Please design the small gear that turns a sweeper's steering. It meshes with a spur gear of 60 teeth, module 2, 20° pressure angle and 20 mm face, on parallel axes 80 mm apart. Heights are from the lower face of that gear's teeth. The servo's shaft comes down from above: 14 mm, with a 5 mm key, ending at 1 mm; the key runs from 3 to 33. The plate that carries the servo has its underside at 39.8, and the deck lies at −8.3. Nothing below the shaft holds the gear on. The large gear needs 55 N m steadily and 80 N m at worst, in both directions, through 70° each way. It runs greased behind a cover. 300 a year.

An 80 mm centre distance at module 2 leaves 20 teeth, a 3:1 reduction. The worst torque here is 80/3 = 26.7 N m, or 1,333 N at the 20 mm pitch radius. Over a 20 mm face with a form factor of 0.32 that is about 104 MPa at the tooth root, comfortable for C45. The flanks decide: steel on steel, their pressure is 475 × √(1,333 / (20 × 40) × 4/3), about 710 MPa, and still 590 MPa at the steady 55 N m. Unhardened C45 pits above roughly 550 MPa, so the teeth must be induction hardened to 50 HRC, which is good for over 1,000 MPa. The large gear's teeth bear the same pressure and need the same.

The blank is turned and bored, the keyway broached, and the teeth hobbed and then hardened. They are cut 0.2 mm thin at the pitch circle, to run free.

Since nothing holds it from below, I add a 30 mm hub above the teeth with an M6 set screw that presses on the key. The hub starts where the teeth end, so the hob runs out over it. The whole part is 34 mm long, covers the key and stops 5.8 mm short of the servo's plate. Blackening and grease keep off rust.

The part in build123d (millimetres):

```python
"""Steering pinion."""

from math import acos, cos, degrees, radians, sin, tan
from build123d import *

CUT = Mode.SUBTRACT
RIGHT, LEFT = SIDES = (-1, 1)
DECK_T = 4
RANGER_PITCH = (108, 44)
PLATE_IN, PLATE_T = 310, 5
SHIM = (24, 45, 2)
SKIRT_Z = 116
SKIRT_SCREW_XS = (668, 1136)
HATCH_AT, HATCH_R, HATCH_LAP = (870, 152), 148, 24
FLAP_PIVOT = (1054, 140)
FLAP_LEVER = (38, -50)
FLAP_JACK_AT = (1184, 294)
BOSS_SHORT = 17
BOSS_MEDIUM = 26
BOSS_LONG = 35
BOSS_LIFT = 37
KING_X = 1316
AXLE_HALF = 50
MODULE, GEAR_TEETH, PINION_TEETH, GEAR_FACE, BACKLASH = 2, 60, 20, 20, 0.2
PINION_X = KING_X - MODULE * (GEAR_TEETH + PINION_TEETH) / 2
BRIDGE_TOP = 608
BRIDGE_T = 5
PINION = [(MODULE * (PINION_TEETH + 2), 0), (30, GEAR_FACE), (0, 34)], [(14, 0), (0, 34)]
KEYWAYS = {14: (5, 9.3), 19: (6, 12.3), 20: (6, 12.8), 25: (8, 15.8)}  # DIN 6885 hubs: width, top from the axis
ROLLER_AT = (870, 141)
ARM_IN = 325
ARM_T = 10
ARM_OUT = ARM_IN + ARM_T
FLANGE_UNIT_BOLTS = 90
BELT_GUARD_HIGH = 82.2
BELT_GUARD_WALL = 2.7
IDLER_OUT = ARM_OUT + ARM_T
LINK_PIVOTS, LINK, LINK_DOWN, LINK_T = ((1182, 297), (1182, 357)), 250, 24, 8
CHEEK_T = 8
SWING_T = 8
SPRING_PEG = (-5, -108)
GAS_PEG = (-5, -66)
BRUSH_BOLTS = 76
HOPPER_Y = 297
GATE_HINGE = (80, 500)
GATE_PIN_SCREWS = 34
FLOAT_FROM = 23
FLOAT_EYE = (30, 12)
ISOLATOR_AT = (250, 720)
SHELF_X = (690, 1156)
SHELF_Z = 815
SHELF_T = 4
CONTROLLER_AT = (805, 185)
CONTROLLER = (170, 180)
POWER_BOARD_AT = (995, 35)
POWER_BOARD = (80, 110)
SPEAKER_AT = (1330, -185)
MAST_FOOT, MAST_FOOT_T, SAFETY_AT = (735, 845, -150, 45), 10, (790, -86)
SHELF_UNITS = {  # places, body size, screw spacing along x and y
    "Motor drive": ([(800, -230), (1055, -230)], (130, 95, 45), (144, 70)),
    "Computer": ([(890, -25)], (60, 170, 105), (40, 186)),
    "Converter": ([(985, 205)], (70, 110, 36), (0, 126)),
    "Distribution block": ([(1000, -115)], (110, 44, 45), (126, 0)),
    "Fuse holder": ([(1100, 215)], (36, 84, 20), (52, 0)),
    "Isolator": ([], (52, 76, 20), (68, 0)),
    "Safety controller": ([], (110, 88, 45), (50, 102)),
    "Contactor": ([(1100, -40)], (52, 56, 52), (68, 0))}


def outline(points, inset=0):
    """A polygon through (x, y) or (x, y, corner radius), drawn in by inset."""
    turn = sum(a[0] * b[1] - b[0] * a[1] for a, b in zip(points, points[1:] + points[:1]))
    with BuildSketch() as shape:
        Polygon(*[p[:2] for p in (points if turn > 0 else points[::-1])], align=None)
        for x, y, radius in (p for p in points if len(p) > 2):
            fillet(shape.vertices().sort_by_distance((x, y, 0))[0], radius)
        if inset:
            offset(amount=-inset)
    return shape.sketch


def rect(x0, x1, y0, y1, radius=0, inset=0):
    return outline([(*p, radius) if radius else p for p in ((x0, y0), (x1, y0), (x1, y1), (x0, y1))], inset)


def block(x0, x1, y0, y1, z0, z1, radius=0, mode=Mode.ADD):
    extrude(Plane.XY.offset(z0) * rect(x0, x1, y0, y1, radius), z1 - z0, mode=mode)


def drilled(holes):
    """Cuts holes given as (mouth, direction, diameter, depth)."""
    add([Solid.make_cylinder(d / 2, deep, Plane(at, z_dir=way)) for at, way, d, deep in holes], mode=CUT)


def turned(profile, mode=Mode.ADD):
    """Revolves (radius, z) points about Z."""
    revolve(Plane.XZ * outline(profile), Axis.Z, mode=mode)


def ring(d, count, start=0, centre=(0, 0)):
    return [step(centre, d / 2, start + 360 * k / count) for k in range(count)]


def grid(dx, dy, centre=(0, 0)):
    return sorted({(centre[0] + i * dx / 2, centre[1] + j * dy / 2) for i in SIDES for j in SIDES})


def step(point, length, angle):
    return point[0] + length * cos(radians(angle)), point[1] + length * sin(radians(angle))


def stepped(steps, lead=0.6, inside=False):
    """The (radius, z) line of (diameter, from z) steps, with a lead-in on every edge that stands out."""
    way, line = -1 if inside else 1, []
    for k, ((d, z0), (after, z1)) in enumerate(zip(steps, steps[1:])):
        r, before = d / 2, steps[k - 1][0]
        line += [(r - way * lead, z0), (r, z0 + lead)] if not before or way * (d - before) > 2 * lead else [(r, z0)]
        line += [(r, z1 - lead), (r - way * lead, z1)] if not after or way * (d - after) > 2 * lead else [(r, z1)]
    return line


def lathed(outside, inside=None):
    turned(stepped(outside) + (stepped(inside, inside=True)[::-1] if inside else [(0, outside[-1][1]), (0, outside[0][1])]))


def keyway(d, z0, z1):
    wide, top = KEYWAYS[d]
    block(0, top, -wide / 2, wide / 2, z0, z1, mode=CUT)


def down(d, z, deep, points):
    """Holes from a face at height z."""
    return [((x, y, z), (0, 0, -1), d, deep) for x, y in points]


def up(d, z, deep, points=((0, 0),)):
    return [((x, y, z), (0, 0, 1), d, deep) for x, y in points]


FOOT_SCREWS = [(x, y) for x in (MAST_FOOT[0] + 12, MAST_FOOT[1] - 12) for y in (MAST_FOOT[2] + 12, MAST_FOOT[3] - 12)]
RANGER_SCREWS = grid(*RANGER_PITCH)
SERVO_SCREWS, ENCODER_SCREWS, SPEAKER_SCREWS = grid(66, 66), grid(0, 48), grid(0, 96)
moved = lambda points, by: [(x + by[0], y + by[1]) for x, y in points]
board_holes = lambda size: grid(size[0] - 12, size[1] - 12) + ([(0, 0)] + grid(size[0] - 12, 0) if size == CONTROLLER else [])
BOARD_POSTS = moved(board_holes(CONTROLLER), CONTROLLER_AT) + moved(board_holes(POWER_BOARD), POWER_BOARD_AT)
SKIRT_SCREWS = [(x, SKIRT_Z) for x in SKIRT_SCREW_XS] + [step(HATCH_AT, HATCH_R + HATCH_LAP / 2, angle) for angle in (35, 90, 145)]
HEAD_PIVOTS = [step(p, LINK, -LINK_DOWN) for p in LINK_PIVOTS]
CROSS_ENDS, GUARD_POST = (0.8 - IDLER_OUT, ARM_OUT - 0.8), BELT_GUARD_HIGH - BELT_GUARD_WALL
HOPPER_BOSS = PLATE_IN - SHIM[2] - HOPPER_Y
FLAP_JACK = (FLAP_JACK_AT, step(FLAP_PIVOT, *FLAP_LEVER))
TAPS = {
    "Deck": down(4, DECK_T, DECK_T, moved(SPEAKER_SCREWS, SPEAKER_AT)),
    "Side plate": down(5, PLATE_T, PLATE_T, SKIRT_SCREWS + grid(0, GATE_PIN_SCREWS, GATE_HINGE)),
    "Mast foot": up(6, 0, MAST_FOOT_T, FOOT_SCREWS) + up(4, 0, MAST_FOOT_T, grid(*SHELF_UNITS["Safety controller"][2], SAFETY_AT)),
    "Ranger plate": up(4, 0, DECK_T, RANGER_SCREWS),
    "Flap hanger": up(8, 0, LINK_T, FLAP_JACK[:1]), "Flap lever": up(8, 0, LINK_T, FLAP_JACK[1:]),
    "Lift boss": down(8, BOSS_LIFT, 16, [(0, 0)]), "Guard post": down(8, GUARD_POST, 16, [(0, 0)]),
    "Short boss": up(8, 0, BOSS_SHORT), "Medium boss": up(8, 0, BOSS_MEDIUM), "Long boss": down(8, BOSS_LONG, 16, [(0, 0)]),
    "Outrigger": down(8, 0, 16, [(0, 0)]), "Front outrigger": down(8, 0, 16, [(0, 0)]), "Sill stay": down(8, 0, 16, [(0, 0)]),
    "Hopper boss": up(8, 0, HOPPER_BOSS),
    "Front axle": up(10, -AXLE_HALF, 18) + down(10, AXLE_HALF, 18, [(0, 0)]),
    "Steering pinion": [((15, 0, 27), (-1, 0, 0), 6, 6)],
    "Steering bridge": down(5, BRIDGE_TOP, BRIDGE_T, moved(SERVO_SCREWS, (PINION_X, 0))) + down(4, BRIDGE_TOP, BRIDGE_T, moved(ENCODER_SCREWS, (KING_X, 0))),
    "Cross shaft": up(8, CROSS_ENDS[0], 18) + down(8, CROSS_ENDS[1], 18, [(0, 0)]),
    "Roller arm": down(10, ARM_T, ARM_T, grid(FLANGE_UNIT_BOLTS, 0, ROLLER_AT)),
    "Swing bracket": down(8, SWING_T, SWING_T, LINK_PIVOTS), "Swing lever": down(8, SWING_T, SWING_T, [SPRING_PEG, GAS_PEG]),
    "Head cheek": down(8, CHEEK_T, CHEEK_T, HEAD_PIVOTS),
    "Float eye": [((0, 0, FLOAT_EYE[1] / 2), (1, 0, 0), 8, FLOAT_FROM - 4)],
    "Brush hub": up(8, 0, 8, ring(BRUSH_BOLTS, 3, 60)),
    "Shelf": down(4, SHELF_Z, SHELF_T, [p for places, _, pitch in SHELF_UNITS.values() for at in places for p in grid(*pitch, at)]) + down(3, SHELF_Z, SHELF_T, BOARD_POSTS)
             + [((SHELF_X[1] + SHELF_T, y, z), (-1, 0, 0), 4, SHELF_T) for y, z in grid(*SHELF_UNITS["Isolator"][2][::-1], ISOLATOR_AT)],
}


def teeth(count, z0, z1):
    """Cuts involute gaps, 20 degrees, with a tooth on +x."""
    pitch_r = MODULE * count / 2
    base, root, tip = pitch_r * cos(radians(20)), pitch_r - 1.25 * MODULE, pitch_r + MODULE + 0.5
    involute = lambda r: degrees(tan(acos(base / r)) - acos(base / r))
    half_gap = lambda r: 90 / count + degrees(BACKLASH / 2 / pitch_r) + involute(max(r, base)) - involute(pitch_r)
    start = max(base, root)
    with BuildSketch() as gap:
        with BuildLine():
            for s in SIDES:
                Spline([step((0, 0), r, s * half_gap(r)) for r in (start + (tip - start) * k / 4 for k in range(5))])
                if root < base:
                    Line(step((0, 0), root, s * half_gap(root)), step((0, 0), base, s * half_gap(base)))
            for r in (root, tip):
                Line(step((0, 0), r, half_gap(r)), step((0, 0), r, -half_gap(r)))
        make_face()
    add([Pos(Z=z0) * Rot(Z=(k + 0.5) * 360 / count) * Solid.extrude(gap.sketch.face(), (0, 0, z1 - z0)) for k in range(count)], mode=CUT)


with BuildPart() as pinion:
    lathed(*PINION)
    teeth(PINION_TEETH, 0, GEAR_FACE)
    keyway(14, 0, PINION[0][-1][1])
    drilled(TAPS["Steering pinion"])

result = pinion.part
```
